Beside a robot's shoulder a loop of cable conduit swings with the lower arm. Something must stand between the two, or the loop will fall against the arm and be caught.

- Fixing: three M8 threads in a row, 35 mm apart, in the flat outer face of an upright wall. The middle one is the datum. The wall ends 29 mm above it and 55 mm in front of it.
- The loop starts in a clamp 34 mm across, just inside the wall's face, 19 mm in front of the datum and 94 mm above it. There it crosses outward over the wall.
- It then rises outside the wall's face past a point 101 mm in front and 203 mm above. Where it sags forward and down from that line, it must be kept outside.
- The lower arm turns 85 mm or more inside the face.
- Fitters will hold on to the part: 300 N at its free end, square to the wall.
- Floor dust and oil. 800 a year.

The wall's outer face already lies between loop and arm, so a flat plate that carries this plane upward is enough, without bends. It is laser-cut from S235.

The outline has two parts. Over the screws it stays low, 69 mm above the datum, so that the conduit can cross outward above it, and its clamp stays 8 mm higher. In front of that a broad finger rises forward to 217 mm above the datum and 204 mm in front, below the loop's line, where it catches the sagging conduit.

The hand load sets the thickness. 300 N acts about 207 mm from the narrowest place, beside the step, where the finger is some 70 mm wide. At 8 mm that is 83 MPa; at 4 mm it would be over 330 MPa and the finger would stay bent. The step has a 24 mm radius. The edges are tumbled, since the conduit rubs along them, and the plate is painted.

CAD program (CadQuery, mm):

```python
"""Cable guard. Keeps the cable loop of axis 2 from the lower arm.

x runs forward, y up and z out from the wall's face. The datum, the middle screw, lies at (131, 465, 0).
"""

import cadquery as cq

CLEARANCE = {4: 4.5, 5: 5.5, 6: 6.6, 8: 9, 10: 11, 12: 13.5, 16: 17.5}
GUARD = [(80, 440, 8), (190, 440, 20), (335, 620, 30), (335, 682, 10), (300, 682, 10), (255, 612, 40), (188, 580, 10), (188, 534, 24), (80, 534, 8)]
GUARD_SCREWS = [(x, 465) for x in (96, 131, 166)]
M = 8
GRIP = 8


def outline(corners, thickness):
    """A plate through corners (u, v) or, where they are rounded, (u, v, radius)."""
    plate = cq.Workplane("XY").polyline([c[:2] for c in corners]).close().extrude(thickness)
    for u, v, *radius in corners:
        if radius:
            corner = cq.selectors.NearestToPointSelector((u, v, thickness / 2))
            plate = plate.edges("|Z").edges(corner).fillet(radius[0])
    return plate


holes = cq.Workplane("XY").pushPoints(GUARD_SCREWS).circle(CLEARANCE[M] / 2).extrude(GRIP)

result = outline(GUARD, GRIP).cut(holes)
```
